Under a router's vacuum table, each zone has a valve. This piece carries the air from the table down to the valve.

- The valve has a socket with a sealing ring for a 50 mm pipe, 30 mm deep, and a 44 mm passage. The socket's floor is the datum.
- The table panel's underside is 190 mm above the datum. The panel has a 50.2 mm hole, and the floor of its air channel lies at 202 mm.
- Working vacuum is 0.3 bar. A blocked inlet could bring it close to 1 bar.
- The panel must lift straight off for service, without tools at the valve.
- Fine wood dust passes through.
- Six to a machine, so 720 a year.

Both ends are set by the neighbours, so the choices left are the material and the wall. PVC pipe of 50 mm outside diameter suits the valve's ring, doesn't rust and needs only sawing to length and a chamfer.

A 3 mm wall leaves a 44 mm bore, the same as the valve, so the pipe doesn't narrow the passage, and the only ledge for dust is the socket's floor, in the gap under the pipe. It is far from collapsing: 2 x 3000 x (3/47)³ / 0.86 = 1.8 MPa, against 0.1 MPa at full vacuum.

The length is 199 mm. The pipe ends level with the channel's floor, where a longer one would stand in the flow. Its top 12 mm is glued into the panel with silicone. The lower end is only pushed into the ring, so it comes out with the panel.

The pipe stands 27 mm deep in the socket, with 3 mm free under it. A pipe of 202 mm would reach the socket's floor and have no play: a valve that sits 1 mm high would hold the panel up by as much, or push the pipe into the channel. Dust may fill the gap, but doesn't narrow the passage.

A square lower end could cut the ring or push it out of its groove as the panel comes down. So it has an outside chamfer of 15 degrees, 5 mm long, which leaves 1.7 mm of the wall at the tip, and 22 mm of full diameter in the socket for the ring.

CAD program (build123d, mm):

```python
"""Vacuum riser."""

import functools
from build123d import *

TOP = 780
MAIN_DEPTH = 18
HEADER_Z = 400
RISER_D = 50
RISER_WALL = 3
RISER_PLAY = 3  # free under the pipe, for a valve that sits high
RISER_LEAD_IN = (1.34, 5)  # depth and length of the 15 degree chamfer that enters the valve's sealing ring
CUT = Mode.SUBTRACT


def length(span):
    return span[1] - span[0]


def piece(make):
    """Builds a piece once and gives it its name."""

    @functools.cache
    @functools.wraps(make)
    def named():
        part = make()
        part.label = make.__name__[5:].replace("_", " ").capitalize()
        return part

    return named


def disc(d, z0, z1, at=(Location(),), mode=Mode.ADD):
    with Locations(*[place * Pos(0, 0, (z0 + z1) / 2) for place in at]):
        Cylinder(d / 2, abs(z1 - z0), mode=mode)


def bore(d, z0, z1, at=(Location(),)):
    disc(d, z0, z1, at, CUT)


RISER_Z = (HEADER_Z + 160, TOP - MAIN_DEPTH)  # from the socket's floor to the channel's floor


@piece
def make_vacuum_riser():
    """Stands over z = 0, the floor of the valve's socket."""
    top, (deep, long) = length(RISER_Z), RISER_LEAD_IN
    with BuildPart() as part:
        with Locations((0, 0, RISER_PLAY + long / 2)):
            Cone(RISER_D / 2 - deep, RISER_D / 2, long)
        disc(RISER_D, RISER_PLAY + long, top)
        bore(RISER_D - 2 * RISER_WALL, RISER_PLAY, top)
    return part.part


result = make_vacuum_riser()
```
